A tracked underwater crawler needs 20 side plates a year to join its frame to the track units; y runs astern from midships, z up from the ground. Inboard it meets M6 screws at y ±634, z 412 and 444, and y ±180 and ±470, z 384; M5 at y ±335 and ±498, z 181; a thruster's 4.2 mm screws at y ±10, z 402 and 438; and a strut's 12 × 15 tenon at y -534, z 458. Outboard, aluminium track pilots of 14 mm stand at (±570, 305), (±525, 345) and (±510, 218), a 90 mm motor tube with eight proud screw heads, in four rows at 45°, passes at (692, 393), and from inboard a pod's 106 mm boss sits at (-772, 462), while the plate bears 840 N of track pull, lets water reach thrusters at (±440, 266), and sees ±15 K.

The plate is large, wet and should add no weight under water, so I rout it from 15 mm HDPE, which is slightly lighter than water.

HDPE grows more than the aluminium track unit: 0.127 mm/m·K × 1.14 m × 15 K = 2.2 mm. The three rear pilots sit in round 14.2 mm holes, and the front three in slots 19 mm long, which give 2.5 mm each way. The rear three take the pull: 840 / (3 × 14 × 15) = 1.3 MPa.

The front ear has a radius of 78 mm round a 106.3 mm hole. The rear boss, radius 66 mm, has a 90.6 mm hole with four 11 mm notches, through which the tube's screw heads pass.

Two large lower windows lie level with the thrusters, and five more open the top. Their corners are R20. The tenon's slot has 7 mm corner reliefs, because a router can't cut a sharp inside corner. The ear's edge is rounded R3.

CAD program (FreeCAD, mm):

```python
"""Cheek, drawn flat: x here is the brief's y, y is its z, and the thickness runs up from z = 0."""

import FreeCAD as App
import Part
from FreeCAD import Vector
import math

CLEAR = {2: 2.4, 3: 3.4, 4: 4.5, 5: 5.5, 6: 6.6, 8: 9, 10: 11}
UP = Vector(0, 0, 1)
SIDES = (-1, 1)


def polar(r, angle):
    return r * math.cos(math.radians(angle)), r * math.sin(math.radians(angle))


CORNER_Y, CORNER_Z = 692, 393  # the motor tube's axis
MOUNTS = [(end * y, z) for end in SIDES for y, z in ((570, 305), (525, 345), (510, 218))]
PILOT_PLAY = 0.2
STANDOFF_PILOT = 14
CHEEK_T = 15
DECK_T = 10
SLOT_PLAY = 0.3
RELIEF_D = 7
FRAME_CORNER = 10
KEEL_Z, FRAME_TOP, FOOT_Y = 130, 470, 490
POD_Y = -772
POD_Z = 462
EAR_R = 78
CHEEK_KNEE, CHEEK_SHOULDER_Y, CHEEK_BOSS_R = (-624, 349), -500, 66
CHEEK_WINDOW = [(25, 194), (413, 194), (465, 340), (25, 340)]
CHEEK_TOP_WINDOWS = [(y, (362, 448)) for y in ((-445, -205), (-155, -35), (35, 155), (205, 445))] + [((500, 605), (382, 448))]
MOUNT_SLOT = 19
CROSS_Y = 634
CROSS_SCREW_ZS = (412, 444)
BEAM_YS, BEAM_Z = (-470, -180, 180, 470), (368, 400)
SHELF_Z = 176
SHELF_CHEEK_YS = (335, 498)
EAR_BLEND = 3
BLEND_LEAD = (6, 14)
BLEND_SHY = 0.02  # the rounding cutter stays off both faces, so that it leaves no step
FAIRLEAD_Y = -566
FAIRLEAD_TAIL = 8
STAY_W = 30
STAY_H = 15
STAY_FOOT = 450
STAY_TENON_W = 12
STAY_PLAY = 0.6
STAY_BACK = FAIRLEAD_Y + FAIRLEAD_TAIL + STAY_W
CAN_D = 90
CAN_NOTCH = 11
LIFTER_Z = 420
DUCT_SCREWS = (20, 36)
FOOT_HOLES = [(i * DUCT_SCREWS[0] / 2, k * DUCT_SCREWS[1] / 2) for i in SIDES for k in SIDES]
POD_BOSS = 106


def through(points, d, t):
    """Holes down through a plate that lies from z = 0 to t."""
    return [Part.makeCylinder(d / 2, t + 2, Vector(x, y, -1)) for x, y in points]


def opening(edges, t):
    """A cutter with the given outline, through a plate that lies from z = 0 to t."""
    return Part.Face(Part.Wire(edges)).translated(UP * -1).extrude(UP * (t + 2))


def tangent(point, centre, r, side):
    reach = Vector(*point) - Vector(*centre)
    angle = math.degrees(math.atan2(reach.y, reach.x) + side * math.acos(r / reach.Length))
    x, y = polar(r, angle)
    return Vector(centre[0] + x, centre[1] + y, 0)


def fillet_polyline(points, r, close=False):
    """Edges of a polyline with its corners rounded; the ends of an open one stay as they are."""
    points = [Vector(*p) for p in points]
    corners = []
    for k, p in enumerate(points):
        if not close and k in (0, len(points) - 1):
            corners.append((p,))
            continue
        back = (points[k - 1] - p).normalize()
        ahead = (points[(k + 1) % len(points)] - p).normalize()
        half = back.getAngle(ahead) / 2
        lead = r / math.tan(half)
        middle = p + (back + ahead).normalize() * (r / math.sin(half) - r)
        corners.append((p + back * lead, middle, p + ahead * lead))
    edges = []
    for k, corner in enumerate(corners):
        if k or close:
            edges.append(Part.makeLine(corners[k - 1][-1], corner[0]))
        if len(corner) == 3:
            edges.append(Part.Arc(*corner).toShape())
    return edges


def slot(x, y, length, width):
    """Edges of a slot that lies along x, centred on (x, y)."""
    r = width / 2
    h = length / 2 - r
    a, b = Vector(x - h, y - r, 0), Vector(x + h, y - r, 0)
    c, d = Vector(x + h, y + r, 0), Vector(x - h, y + r, 0)
    return [
        Part.makeLine(a, b),
        Part.Arc(b, Vector(x + h + r, y, 0), c).toShape(),
        Part.makeLine(c, d),
        Part.Arc(d, Vector(x - h - r, y, 0), a).toShape(),
    ]


def run_out(start, end, side):
    """Where a rounded edge from start leaves the outline, short of end, and a point out in the air."""
    way = (Vector(*end) - Vector(*start)).normalize()
    corner = Vector(*end) - way * (BLEND_LEAD[1] / 2)
    return [corner, corner + UP.cross(way) * (side * BLEND_LEAD[1])]


def round_over(plate, rim, r, t, faces=SIDES):
    """Rounds a plate's edges along rim, which runs clockwise, on its upper (1) and lower (-1) face."""
    for face in faces:
        path = rim.translated(UP * (t if face > 0 else 0))
        first = path.OrderedEdges[0]
        start = first.valueAt(first.FirstParameter)
        inward = first.tangentAt(first.FirstParameter).cross(UP)
        outward = UP * face
        centre = start + (inward - outward) * (r - BLEND_SHY)
        side, top = centre - inward * r, centre + outward * r
        middle = centre + (outward - inward).normalize() * r
        square = Part.makePolygon([
            side,
            centre - inward * (r + 1),
            centre + (outward - inward) * (r + 1),
            centre + outward * (r + 1),
            top,
        ])
        corner = Part.Wire(square.Edges + [Part.Arc(top, middle, side).toShape()])
        plate = plate.cut(path.makePipeShell([corner], True, False))
    return plate


def box_corners(x, y):
    return [(x[0], y[0]), (x[1], y[0]), (x[1], y[1]), (x[0], y[1])]


def ear_rim(below, above):
    """Round an ear, between the corners that its two straight edges run to."""
    centre = POD_Y, POD_Z
    chin, brow = tangent(below, centre, EAR_R, -1), tangent(above, centre, EAR_R, 1)
    edges = fillet_polyline([*run_out(chin, below, -1)[::-1], chin], BLEND_LEAD[0])
    edges.append(Part.Arc(chin, Vector(POD_Y - EAR_R, POD_Z, 0), brow).toShape())
    edges += fillet_polyline([brow, *run_out(brow, above, 1)], BLEND_LEAD[0])
    return Part.Wire(edges)


CHEEK_RIM = ear_rim(CHEEK_KNEE, (CHEEK_SHOULDER_Y, FRAME_TOP))
STAY_SLOT = box_corners((STAY_BACK - STAY_TENON_W - STAY_PLAY, STAY_BACK), (STAY_FOOT, STAY_FOOT + STAY_H + STAY_PLAY))


def cheek_outline():
    ear, boss = (POD_Y, POD_Z), (CORNER_Y, CORNER_Z)
    under, heel = Vector(CORNER_Y, CORNER_Z - CHEEK_BOSS_R, 0), (610, CORNER_Z - CHEEK_BOSS_R)
    shoulder, haunch = (CHEEK_SHOULDER_Y, FRAME_TOP), (CROSS_Y + 20, FRAME_TOP)
    chin, brow, rump = tangent(CHEEK_KNEE, ear, EAR_R, -1), tangent(shoulder, ear, EAR_R, 1), tangent(haunch, boss, CHEEK_BOSS_R, -1)
    edges = fillet_polyline([chin, CHEEK_KNEE, (-FOOT_Y, KEEL_Z), (FOOT_Y, KEEL_Z), heel, under], FRAME_CORNER)
    edges.append(Part.Arc(under, Vector(CORNER_Y + CHEEK_BOSS_R, CORNER_Z, 0), rump).toShape())
    edges += fillet_polyline([rump, haunch, shoulder, brow], 4 * FRAME_CORNER)
    edges.append(Part.Arc(brow, Vector(POD_Y - EAR_R, POD_Z, 0), chin).toShape())
    return Part.Face(Part.Wire(edges))


def cheek_openings():
    tools = []
    for window in [[(end * y, z) for y, z in CHEEK_WINDOW] for end in SIDES] + [box_corners(*w) for w in CHEEK_TOP_WINDOWS]:
        tools.append(opening(fillet_polyline(window, 2 * FRAME_CORNER, close=True), CHEEK_T))
    (x0, y0), (x1, y1) = STAY_SLOT[0], STAY_SLOT[2]
    tools.append(Part.makeBox(x1 - x0, y1 - y0, CHEEK_T + 2, Vector(x0, y0, -1)))
    for y, z in MOUNTS[:3]:
        tools.append(opening(slot(y, z, MOUNT_SLOT, STANDOFF_PILOT + PILOT_PLAY), CHEEK_T))
    tools += through(MOUNTS[3:], STANDOFF_PILOT + PILOT_PLAY, CHEEK_T)
    tools += through([(POD_Y, POD_Z)], POD_BOSS + SLOT_PLAY, CHEEK_T)
    tools += through([(CORNER_Y, CORNER_Z)], CAN_D + 2 * SLOT_PLAY, CHEEK_T)
    notches = [polar(CAN_D / 2, angle) for angle in (45, 135, 225, 315)]  # the motor tube's screws pass here
    tools += through([(CORNER_Y + y, CORNER_Z + z) for y, z in notches], CAN_NOTCH, CHEEK_T)
    return tools


CHEEK_M6 = [(end * CROSS_Y, z) for end in SIDES for z in CROSS_SCREW_ZS] + [(y, sum(BEAM_Z) / 2) for y in BEAM_YS]
CHEEK_M5 = [(end * y, SHELF_Z + DECK_T / 2) for end in SIDES for y in SHELF_CHEEK_YS]
CHEEK_LIFTER = [(y, LIFTER_Z + z) for y, z in FOOT_HOLES]
CHEEK_HOLES = [h for points, m in ((CHEEK_M6, 6), (CHEEK_M5, 5), (CHEEK_LIFTER, 4)) for h in through(points, CLEAR[m], CHEEK_T)]
CHEEK_HOLES += through(STAY_SLOT, RELIEF_D, CHEEK_T)

cheek = cheek_outline().extrude(UP * CHEEK_T)
cheek = round_over(cheek, CHEEK_RIM, EAR_BLEND, CHEEK_T)
cheek = cheek.cut(cheek_openings())
cheek = cheek.cut(CHEEK_HOLES)

result = cheek.removeSplitter()
Part.show(result)
```
